The bridge joins two side walls at the top of a wafer-frame carrier and passes every lifting load into them. Datum: its centre, at the underside; x across, y rearward, in mm.

- Walls: faces 372.8 apart. Each has M4 screws at y = ±33 and 3 mm dowels at y = ±24, height 6.
- Two hoist posts, 16 × 76, stand at x = ±35, height 12, with M4 screws at y = ±30.
- Two U-shaped handles of 7 mm rod, legs 88 apart between centres and 51 long, turn at x = ±164, height 7, and fold inwards. Stop pins sit 6 further out and 2 higher. All pins are 3 × 20.
- A dust cover hangs 0.8 below on M3 screws at x = ±101, y = ±28.

Nothing, folded handles included, may pass height 12.2. Proof loads are 360 N up on the posts, or 180 N up on each handle, and 150 N outward on a raised handle. It must drain after washing. Yearly need: 1,200.

The handles must vanish inside a 12 mm height, so the bridge becomes a tray, milled from 6063-T6 flat bar and anodised. It is 106 wide, with 5 mm walls and a 3 mm floor.

The posts load it most: 180 N × 151.4 mm = 27,250 N·mm. At the middle opening the section has about 2,880 mm⁴ with its top edge 8.6 mm from the neutral axis, so it sees 81 MPa.

Two full-height seats carry the posts. Four lugs stand 8 mm inside the walls, so each 7 mm leg has 0.5 clearance each side and its pins are held at both ends. Pin holes run through the walls, so they can be reamed and the pins pressed from outside.

Three 44 mm openings save mass and drain the tray; a lane 0.8 deeper leads water to them. Small pads thicken the floor to 5.5 for the cover's M3 threads.

CAD program (CadQuery, mm):

```python
"""Bridge."""

import cadquery as cq

WIDTH = 393.8
SIDES = (-1, 1)
EDGE = 0.6
M3, M4 = 3, 4
RAIL_T = 10.5
SPAN = WIDTH / 2 - RAIL_T  # half the length of a cross member
DOWEL_SEAT = 8
BRIDGE_W = 106
BRIDGE_H = 12
TRAY_W, FLOOR, TRAY_R, LANE_FLOOR = 96, 3, 4.5, 2.2
POST_X, POST_SCREW_Y, SEAT_W = 35, 30, 18
LUG_X, LUG_Y = 159, (20, 40)
WINDOW_D, WINDOWS = 44, (-67, 0, 67)
PAD_X, PAD_Y, PAD_W, PAD_L, PAD_H, PAD_R = 101, 28, 12, 14, 2.5, 2
PIVOT_X, PIVOT_Z, STOP_PIN_OUT, STOP_PIN_UP = 164, 7, 6, 2
PRESS_D = 2.97
BRIDGE_SCREW_Y, BRIDGE_DOWEL_Y, BRIDGE_SCREW_Z = 33, 24, 6
PADS = [(a * PAD_X, b * PAD_Y) for a in SIDES for b in SIDES]
FLANGE_SCREWS = [(a * POST_X, b * POST_SCREW_Y) for a in SIDES for b in SIDES]
PIVOTS = [(s * PIVOT_X, PIVOT_Z) for s in SIDES]
STOP_PINS = [(s * (PIVOT_X + STOP_PIN_OUT), PIVOT_Z + STOP_PIN_UP) for s in SIDES]
CORE_D = 3.3
END_TAP = 11.5
RUN_OUT = 1.5


def facing(side, x, y, z):
    """A workplane whose normal points to the left (-1) or the right (1)."""
    return cq.Workplane(cq.Plane(origin=(x, y, z), xDir=(0, 1, 0), normal=(side, 0, 0)))


def pocket(width, floor, height):
    """A full-length pocket, interrupted by the two post seats."""
    seats = (
        cq.Workplane("XY", origin=(0, 0, floor))
        .rarray(2 * POST_X, 1, 2, 1)
        .rect(SEAT_W, TRAY_W)
        .extrude(height)
    )
    return (
        cq.Workplane("XY", origin=(0, 0, floor))
        .rect(2 * SPAN, width)
        .extrude(height)
        .cut(seats)
        .edges("|Z")
        .edges("not(<X or >X)")
        .fillet(TRAY_R)
    )


# The tray leaves two walls, two seats for the posts and four hinge lugs
lugs = (
    cq.Workplane("XY", origin=(0, 0, FLOOR))
    .rarray(SPAN + LUG_X, sum(LUG_Y), 2, 2)
    .rect(SPAN - LUG_X, LUG_Y[1] - LUG_Y[0])
    .extrude(BRIDGE_H)
)
bridge = (
    cq.Workplane("XY")
    .box(2 * SPAN, BRIDGE_W, BRIDGE_H, centered=(True, True, False))
    .cut(pocket(TRAY_W, FLOOR, BRIDGE_H).cut(lugs))
    .faces(">Z")
    .edges("not(<X or >X)")
    .chamfer(EDGE)
)

# A shallow lane between the lugs leads water to the openings
bridge = bridge.cut(pocket(2 * LUG_Y[0], LANE_FLOOR, FLOOR - LANE_FLOOR))

pads = (
    cq.Workplane("XY", origin=(0, 0, FLOOR))
    .pushPoints(PADS)
    .rect(PAD_W, PAD_L)
    .extrude(PAD_H)
    .edges("|Z")
    .fillet(PAD_R)
)
bridge = (
    bridge.union(pads)
    .copyWorkplane(cq.Workplane("XY", origin=(0, 0, BRIDGE_H)))
    .pushPoints([(x, 0) for x in WINDOWS])
    .hole(WINDOW_D)
    .pushPoints(PADS)
    .hole(M3)
    .pushPoints(FLANGE_SCREWS)
    .hole(M4)
    .copyWorkplane(cq.Workplane("XZ", origin=(0, -BRIDGE_W / 2, 0)))
    .pushPoints(PIVOTS + STOP_PINS)
    .hole(PRESS_D)
)

for side in SIDES:
    screws = [(b * BRIDGE_SCREW_Y, 0) for b in SIDES]
    dowels = [(b * BRIDGE_DOWEL_Y, 0) for b in SIDES]
    bridge = (
        bridge.copyWorkplane(facing(side, side * SPAN, 0, BRIDGE_SCREW_Z))
        .pushPoints(screws)
        .hole(M4, END_TAP)
        .pushPoints(screws)
        .hole(CORE_D, END_TAP + RUN_OUT)
        .pushPoints(dowels)
        .hole(PRESS_D, DOWEL_SEAT)
    )

result = bridge
```
